- Slides a lift carriage along an upright rod, in a robot that samples duct dust.
- Rod: stainless, 4.95 mm, two of them 40 mm apart.
- Carriage: brass, 5.5 mm thick, with an 8.00 mm hole for each bush. Datum: its underside.
- Above, the raised bush enters a 9 mm hole that ends 13 mm over the datum. The carriage may overrun upward by 1 mm.
- Stroke 15 mm, at 3.5 mm/s. At the bottom of the stroke the rod ends 5 mm below the datum.
- The load hangs 22 mm beside the rods: 60 N at a jam, shared by two bushes.
- No oil, as it would hold dust. 300 a year.

A load 22 mm off the rods can make a short bush bind. With a friction of 0.35, which dry bronze on steel can reach, and 16.5 mm of bush on the rod, binding starts at an offset of 16.5 / (2 x 0.35) = 23.6 mm. An 18 mm bush is therefore still free at the bottom, but by only 1.6 mm, while the 5.5 mm carriage alone would bind at 8 mm. For more margin the rods get a dry PTFE film once the epoxy has set. It holds no dust, and with a friction of 0.15 binding starts at 55 mm.

I turn it from phosphor bronze, which runs dry on stainless steel. The bore is 5.00 mm and is chamfered at both ends.

It reaches 11.5 mm above the datum, which leaves 0.5 mm at the overrun, and 6.5 mm below. The upper part is 7.96 mm across and passes the carriage from below. A 9.8 mm collar then bears against the underside and carries the upward push.

The 0.04 mm of play in the hole is filled with epoxy. While it sets, the two rods centre the bushes, so the spacing of the carriage's holes needn't be perfect.

The model, in CadQuery:

```python
"""Guide bush. The rods centre the two bushes while their epoxy sets.
z = 0 is the bush's upper end, and z runs downward: the carriage's underside lies at z = 11.5."""

import cadquery as cq

LEAD = 0.3  # lead-in chamfer
SLIP = 0.02  # taken off the bush's outer radius, as room for the epoxy
ROD_D = 5
CARRIAGE = (12, 79, 5.5)
BUSH_D = 8
BUSH_L = 18
BUSH_RISE = 6

BUSH_SHOULDER = BUSH_RISE + CARRIAGE[2]

bush = (
    cq.Workplane("XY")
    .circle(BUSH_D / 2 - SLIP)
    .extrude(BUSH_SHOULDER)
    .faces(">Z")
    .workplane()
    .circle(4.9)
    .extrude(BUSH_L - BUSH_SHOULDER)
    .faces(">Z")
    .workplane()
    .hole(ROD_D)
    .faces("<Z or >Z")
    .edges()
    .chamfer(LEAD)
)

result = bush
```
